Picked tea shoots drop from a 50 mm cup into this container, which the operator takes off by hand to empty. Ten a year.

It hangs from a beam 40 mm wide. Datum: the beam's underside, its face toward the hedge, and the point along it opposite the cup.

- Two M6 threads in the underside, 20 mm behind that face, at ±90 mm.
- The cup empties about 110 mm out from the face.
- An open cutter crosses the rim, no lower than 109 mm under the beam. Once inside it, 75 to 120 mm out and 25 to 85 mm along the beam from the cup, it dips to 132 mm while the cup empties.
- Hedge tops reach up to 220 mm under the beam, and the hedge begins 240 mm out.

The load is under 1 kg of fresh leaf, on a machine that shakes. It gets wet and is washed often, and hands reach into it.

The rim must pass under the cutter at 109 mm, and a floor above the hedge tops at 220 mm can't catch stray stems, so the box is wide and shallow. Its floor lies 195 mm under the beam and three walls are 75 mm high, which puts the rim 120 mm down, 11 mm below the cutter. Walls of 85 mm would leave only 1 mm, which is too little: a bend that is one degree out lifts the outer rim by 3 mm, into the cutter. Where the cutter dips to 132 mm, it stays 61 mm above the floor and over 35 mm from the walls.

It measures 160 mm outward by 300 mm along the beam. The cup's edge then stays about 20 mm inside the outer wall. Inside it holds 156 x 296 x 73 mm, or 3.4 litres to the rim.

The fourth wall runs up to the beam and folds outward into a flange under it, so the box needs no separate bracket. Two 6.6 mm holes take thumb screws, and it comes off without tools.

I cut and fold it from 2 mm aluminium 5052-H32, which doesn't rust in wet leaf and stays light in the hand. The corners are nearly closed and let water out. Cut edges are broken by 0.3 mm for the hands.

The model, in CadQuery:

```python
"""Basket. Its +x wall goes on into a flange under the side beam.
The origin is in the middle of the floor's underside, opposite the cup along y, with z up. The beam's underside is at z = 195, and its face toward the hedge at x = 80."""

import cadquery as cq

CLEAR = {3: 3.4, 4: 4.5, 5: 5.5, 6: 6.6, 8: 9, 10: 11, 12: 13.5}  # ISO 273 medium
EDGE_BREAK = 0.3  # the cut edges are brushed by hand

SIDE_SECTION = (80, 40)
SIDE_TOP = 1050
BASKET, BASKET_Z, BASKET_T, BASKET_SCREWS = (160, 300, 75), 775, 2, (-90, 90)  # its floor is higher than the hedge tops, its rim 11 under the cutter as it crosses

t, wide, side, top = BASKET_T, BASKET[1] - 2 * BASKET_T - 0.6, BASKET[2], SIDE_TOP - SIDE_SECTION[0] - BASKET_Z


def section(width, height):
    """The sheet's cross-section, with its edges broken."""
    return cq.Sketch().rect(width, height).vertices().chamfer(EDGE_BREAK)


def wall(out, along, high, free_top=True):
    """A wall folded up on the +x side of a floor that is out long and along wide; its top edges are broken if nothing follows them."""
    bend = (
        cq.Workplane("YZ", origin=(out / 2 - 2 * t, 0, t / 2))
        .placeSketch(section(along - 4 * t, t))
        .revolve(90, (0, 1.5 * t), (-1, 1.5 * t))
    )
    leaf = (
        cq.Workplane("XY", origin=(out / 2 - t, 0, 2 * t))
        .box(t, along - 2 * t - 0.6, high - 2 * t, centered=(False, True, False))
        .faces("<X or >X")
        .edges(None if free_top else "not >Z")
        .chamfer(EDGE_BREAK)
    )
    # the leaf is wider than the bend, and only its overhanging ends have a lower edge
    root = cq.Workplane("XY", origin=(out / 2 - t, 0, 2 * t)).box(
        t, along - 4 * t, t, centered=(False, True, False)
    )
    return leaf.union(root).union(bend)


# A floor with four walls folded up, their corners nearly closed
length, width = BASKET[:2]
basket = (
    cq.Workplane("XY")
    .box(length - 4 * t, width - 4 * t, t, centered=(True, True, False))
    .union(wall(length, width, top - 2 * t, free_top=False))
    .union(wall(width, length, side).rotate((0, 0, 0), (0, 0, 1), 90))
    .union(wall(length, width, side).rotate((0, 0, 0), (0, 0, 1), 180))
    .union(wall(width, length, side).rotate((0, 0, 0), (0, 0, 1), 270))
)

# The flange, folded outward from the top of the +x wall
flange_bend = (
    cq.Workplane("XY", origin=(length / 2 - t / 2, 0, top - 2 * t))
    .placeSketch(section(t, wide))
    .revolve(90, (1.5 * t, 0), (1.5 * t, 1))
)
flange = (
    cq.Workplane("XY", origin=(length / 2 + t, 0, top - t))
    .box(SIDE_SECTION[1] - 3 * t, wide, t, centered=(False, True, False))
    .faces("<Z or >Z")
    .edges("not <X")
    .chamfer(EDGE_BREAK)
)
screws = (
    cq.Workplane("XY", origin=((length + SIDE_SECTION[1]) / 2, 0, top))
    .pushPoints([(0, y) for y in BASKET_SCREWS])
    .circle(CLEAR[6] / 2)
    .extrude(-t)
)
basket = basket.union(flange_bend).union(flange.cut(screws))

result = basket
```
